Each folding propeller of a cargo drone has two blades on pivot screws, held by a hub below and by this part above. Measured from the rotor's axis, the pivots are at x ±45. Their 10 mm shoulders stand 4 mm above the hub's boss, and the screw heads close on the shoulders' ends. The boss takes four M5 screws at x ±14, y ±11. A PTFE washer 34 mm across lies on each blade root and must be backed over its whole face. At 2,600 rpm each blade pulls outward with about 4.6 kN, shared equally between hub and this part. Play at the pivots would upset balance. The craft flies in rain. We need 2,400 a year.

Without support above, each pivot screw would stick out of the hub like a cantilever. This part holds its other end, so the two blades' pulls meet in the plate as plain tension of 2.3 kN.

A flat plate does that. I cut it by laser from 7075-T6, 4 mm thick, to match the shoulders. The weakest section is across a pair of M5 holes: (42 - 11) x 4 = 124 mm², or 19 MPa. At the pivot, the pressure on the hole is 2,300 / (10 x 4) = 58 MPa.

The ends are rounded to a 21 mm radius about the pivots, 4 mm beyond the washers, and straight sides join them. The plate is the same turned over or end for end, which helps balance and assembly.

Laser-cut holes are good enough for the M5 screws, at 5.5 mm. The pivot holes are cut under size and reamed in a jig to 10.03 mm, so both blades sit at the same radius.

Bare 7075 pits in rain, above all against stainless screws, so the reamed plate is anodised black. A film of 10 µm narrows the pivot holes by about 0.01 mm, to 10.02 mm, and the 10 mm shoulders still enter.

CAD program (build123d, mm):

```python
"""Clamp plate."""

import math
from collections import namedtuple
from build123d import *

HUB_R = 21
PLATE_T = 4
HUB_SCREWS = [(x, y) for x in (-14, 14) for y in (-11, 11)]
PIVOT_R = 45
PIVOT_D = 10
PITCH = {3: 0.5, 4: 0.7, 5: 0.8, 6: 1, 8: 1.25, 10: 1.5, 16: 1}
CLEAR = {3: 3.4, 4: 4.5, 5: 5.5, 6: 6.6, 8: 9, 10: 10.5}
Z = Vector(0, 0, 1)


def sin(angle):
    return math.sin(math.radians(angle))


def cos(angle):
    return math.cos(math.radians(angle))


def upward(wire):
    face = Face(wire)
    return face if face.normal_at().Z > 0 else -face


def belt(circles):
    """The face inside a belt round (x, y, radius) circles, listed anticlockwise."""
    normals = [math.degrees(math.atan2(b[1] - a[1], b[0] - a[0]) - math.acos((a[2] - b[2]) / math.dist(a[:2], b[:2])))
               for a, b in zip(circles, circles[1:] + circles[:1])]
    on = lambda c, angle: Vector(c[0] + c[2] * cos(angle), c[1] + c[2] * sin(angle))
    edges = []
    for k, c in enumerate(circles):
        if c[2]:
            edges.append(Edge.make_three_point_arc(on(c, normals[k - 1]), on(c, normals[k - 1] + (normals[k] - normals[k - 1]) % 360 / 2), on(c, normals[k])))
        edges.append(Edge.make_line(on(c, normals[k]), on(circles[(k + 1) % len(circles)], normals[k])))
    return upward(Wire(edges))


def pad(face, plane, amount, mode=Mode.ADD):
    """Extrudes a flat face from a plane into the part that is being built."""
    extrude(plane * face, amount, dir=plane.z_dir, mode=mode)


Bore = namedtuple("Bore", "at along d depth kind", defaults=["plain"])  # kind: plain, sunk (countersunk 1 deep), ream, tap (through) or blind tap


def drill(bores):
    """Cuts holes; a blind tapped one is drilled three pitches past its thread."""
    cutters = []
    for b in bores:
        at, along = Vector(b.at), Vector(b.along).normalized()
        cutters.append(Solid.make_cylinder(b.d / 2, b.depth + 1, Plane(at - along, z_dir=along)))
        if b.kind == "blind tap":
            cutters[-1] = cutters[-1].fuse(Solid.make_cylinder((b.d - PITCH[b.d]) / 2, b.depth + 3 * PITCH[b.d], Plane(at, z_dir=along)))
        if b.kind == "sunk":
            cutters[-1] = cutters[-1].fuse(Solid.make_cone(b.d / 2 + 1, b.d / 2 - 1, 2, Plane(at, z_dir=along)))
    add(cutters, mode=Mode.SUBTRACT)


HUB_PLAN = [(-PIVOT_R, 0, HUB_R), (PIVOT_R, 0, HUB_R)]
PLATE_PIVOTS = [Bore((s * PIVOT_R, 0, PLATE_T), -Z, PIVOT_D + 0.03, PLATE_T, "ream") for s in (1, -1)]

with BuildPart() as part:
    pad(belt(HUB_PLAN), Plane.XY, PLATE_T)
    drill([Bore((x, y, 0), Z, CLEAR[5], PLATE_T) for x, y in HUB_SCREWS] + PLATE_PIVOTS)

result = part.part
```
